A belt idler in our printer has to stand clear of the frame and be pulled upward to tension the belt. This part does both. 900 a year, three per machine.

Datum: the frame's upright web. An M5 bolt passes through a slot in it and can move 4 mm up and down. The idler's bearing has a 5 mm bore and an inner ring 7.5 mm across, and its near face must sit 8 mm from the web. Only that ring may be touched.

An M3 screw comes straight down through the roof, 3.5 mm from the web, on the bolt's centreline. Its end stays 3.5 mm or more above the bolt's axis. With the bolt at its highest, the roof's underside is 10 mm above the axis.

Setting the belt takes a pull of 28 N. Afterwards the bolt is tightened and holds the load.

The tension screw needs something to pull on, so this spacer is also a nut. It is turned from 6061 bar in two steps.

The large step is 19 mm across and 7 mm thick. Its radius of 9.5 mm just passes under the roof at the top of the travel. The M3 thread enters radially at half its thickness, 3.5 mm from the web, with 2 mm of metal on either side. The thread runs from the rim to the bore, about 7 mm.

The last millimetre is only 7.5 mm across. It meets the bearing's inner ring and leaves the turning parts free.

The bore is 5.2 mm, so the M5 bolt and the spacer move together as the screw draws them up.

The part in CadQuery (millimetres):

```python
"""Idler spacer. It slides on the web with the idler's bolt; the tension screw comes down into it along x."""

import cadquery as cq

IDLER_SPACER = 8
IDLER_RING_D = 7.5
IDLER_BORE = 5.2
TAKE_UP_D = 19
TAKE_UP_L = 7

screw = (
    cq.Workplane("YZ", origin=(0, 0, TAKE_UP_L / 2))
    .circle(1.5)  # M3
    .extrude(TAKE_UP_D)
)

spacer = (
    cq.Workplane("XY")
    .circle(TAKE_UP_D / 2)
    .extrude(TAKE_UP_L)
    .faces(">Z")
    .workplane()
    .circle(IDLER_RING_D / 2)  # bears on the inner ring only
    .extrude(IDLER_SPACER - TAKE_UP_L)
    .faces(">Z")
    .workplane()
    .hole(IDLER_BORE)
    .cut(screw)
)

result = spacer
```
